Design the body of a trolley that runs inside a crane rail and carries a hand-pushed bridge or carriage. We need 240 a year.

Heights are from the rail's underside. The rail has a slot 26 wide up to 20, then a track 68 wide from 20 to 76. Wheels are 52 in diameter and 16 wide, with inner faces 15 from the centre plane; their axles have a 16.06 mm middle seat, which is pressed into the body. Four wheels carry the load, and two must stop the trolley lifting. Two guide rollers, 25 in diameter and 13.6 high, turn on upright 8 mm pins in the slot.

Below hangs a lug 19.8 thick and 28 wide, on a 12 mm pin with a 40 mm shank, 42 under the rail. The lug ends 14 above the pin. A buffer with an M10 x 25 stud sits at each end at height 48. A 5 mm safety rope must pass through the body.

Load: 3.4 kN down, and 3.1 kN on a buffer.

The body must be narrow in the slot and wide at the pin, so it is milled from 6061 plate and anodised. Above the rail's underside it is a 20 mm web, with 3 mm to each lip; the rollers have only 0.5 mm and touch first. Below, it widens to 40, the pin's shank length.

The load axles sit at height 46, which puts their wheels on the track floor. The middle axle is at 49.2, so its wheels clear the roof by 0.8 and the floor by 3.2. They turn freely until the trolley tries to lift.

A 20 mm slot forms the fork, with 0.1 mm on each side of the lug and 3 mm above it. Its 10 mm ears see 3400 / (2 x 10 x 12) = 14 MPa at the pin. Shallow pockets leave full thickness round the hole.

Notches 14 high hold the rollers, whose pins press in from below. The ends are tapped M10, and 8 mm holes at 60 to each side take the rope.

The model, in FreeCAD:

```python
"""Trolley body: x runs along the rail, y up from the rail's underside and z across from the centre plane."""

import FreeCAD as App
import Part
from FreeCAD import Vector

PITCH = {4: 0.7, 5: 0.8, 6: 1, 8: 1.25, 10: 1.5, 12: 1.75, 20: 2.5}
CORE = {4: 3.3, 5: 4.2, 6: 5, 8: 6.8, 10: 8.5, 12: 10.2, 20: 17.5}
PRESS = 0.03  # a hole that holds a dowel is reamed this much under size
LEAD_IN = 0.5  # chamfer at the mouth of a reamed hole
TRACK_FLOOR = 20
TRACK_ROOF = 76
STOP_Z = 48
ROPE_EYE = (60, -16)
TROLLEY_L, TROLLEY_WEB, TROLLEY_FORK, TROLLEY_TOP, TROLLEY_SHOULDER, PIN_DROP = 260, 20, 40, 68, -4, 42
WHEEL_D = 52
WHEEL_PITCH = 58
AXLES = [(-WHEEL_PITCH, TRACK_FLOOR + WHEEL_D / 2), (0, TRACK_ROOF - WHEEL_D / 2 - 0.8), (WHEEL_PITCH, TRACK_FLOOR + WHEEL_D / 2)]
AXLE_SEAT = 16
ROLLER_X = 112
ROLLER_Z = 3
ROLLER_H = 14
TROLLEY_POCKET = 2
LUG_R = 14
PIN_D = 12
X, Y, Z = Vector(1, 0, 0), Vector(0, 1, 0), Vector(0, 0, 1)
SIDES = (-1, 1)


def prism(points, z0, z1):
    corners = [Vector(x, y, z0) for x, y in points]
    return Part.Face(Part.makePolygon(corners + corners[:1])).extrude(Vector(0, 0, z1 - z0))


def uprights(shape):
    """The edges of a prism that run along z."""
    return [e for e in shape.Edges if abs(e.Vertexes[0].Z - e.Vertexes[-1].Z) > 1]


def block(x0, x1, y0, y1, z0, z1):
    corner = Vector(min(x0, x1), min(y0, y1), min(z0, z1))
    return Part.makeBox(abs(x1 - x0), abs(y1 - y0), abs(z1 - z0), corner)


def bore(d, depth, place, up=Z):
    """A hole that starts at place and goes down against up."""
    return Part.makeCylinder(d / 2, depth, place, up * -1)


def drilled(d, depth, place, up=Z):
    """Blind hole that ends in the drill's point."""
    point = Part.makeCone(d / 2, 0, 0.3 * d, place - up * depth, up * -1)
    return [bore(d, depth, place, up), point]


def lead_in(d, place, up=Z):
    return Part.makeCone(d / 2 + LEAD_IN, d / 2, LEAD_IN, place, up * -1)


def reamed(d, depth, place, up=Z):
    return drilled(d, depth, place, up) + [lead_in(d, place, up)]


def tapped(d, depth, place, up=Z):
    return drilled(CORE[d], depth + 3 * PITCH[d], place, up) + [bore(d, depth, place, up)]


half, tip = TROLLEY_L / 2, 16
lower = [(half, TROLLEY_TOP), (half, -10), (102, -10), (18, -PIN_DROP - tip)]
body = prism(lower + [(-x, y) for x, y in reversed(lower)], -TROLLEY_FORK / 2, TROLLEY_FORK / 2)
body = body.makeFillet(10, [e for e in uprights(body) if abs(e.CenterOfMass.x) < half - 1 or e.CenterOfMass.y > 0])

cuts = []
for s in SIDES:  # notches for the side rollers
    notch = block(s * (ROLLER_X - 20), s * (half + 10), ROLLER_Z, ROLLER_Z + ROLLER_H, -TROLLEY_FORK, TROLLEY_FORK)
    cuts.append(notch.makeFillet(6.5, uprights(notch)))
through = [(AXLE_SEAT, x, y) for x, y in AXLES]
through += [(PIN_D, 0, -PIN_DROP)]
through += [(8, s * ROPE_EYE[0], ROPE_EYE[1]) for s in SIDES]
for d, x, y in through:
    cuts.append(bore(d, 2 * TROLLEY_FORK, Vector(x, y, TROLLEY_FORK)))
for s in SIDES:  # the web passes through the rail's slot
    cuts.append(block(-half, half, TROLLEY_SHOULDER, TROLLEY_TOP, s * TROLLEY_WEB / 2, s * TROLLEY_FORK / 2))
cuts.append(block(-half, half, -PIN_DROP - tip, -PIN_DROP + LUG_R + 3, -TROLLEY_WEB / 2, TROLLEY_WEB / 2))  # the fork
body = body.cut(cuts)

pockets = []  # they leave a rib over the pin
for z in (-TROLLEY_FORK / 2, TROLLEY_FORK / 2):
    for s in SIDES:
        points = [(s * 5, -10), (s * 50, -10), (s * 50, -32), (s * 24, -47), (s * 5, -22)]
        pocket = prism(points, z - TROLLEY_POCKET, z + TROLLEY_POCKET)
        pockets.append(pocket.makeFillet(5, uprights(pocket)))
body = body.cut(pockets)

cuts = [lead_in(AXLE_SEAT, Vector(x, y, TROLLEY_WEB / 2)) for x, y in AXLES]
cuts.append(lead_in(PIN_D, Vector(0, -PIN_DROP, TROLLEY_FORK / 2)))
for s in SIDES:
    cuts += reamed(8 - PRESS, 46, Vector(s * ROLLER_X, -10, 0), Y * -1)
    cuts += tapped(10, 28, Vector(s * half, STOP_Z, 0), X * s)
for tool in cuts:
    body = body.cut(tool)

result = body.removeSplitter()
Part.show(result)
```
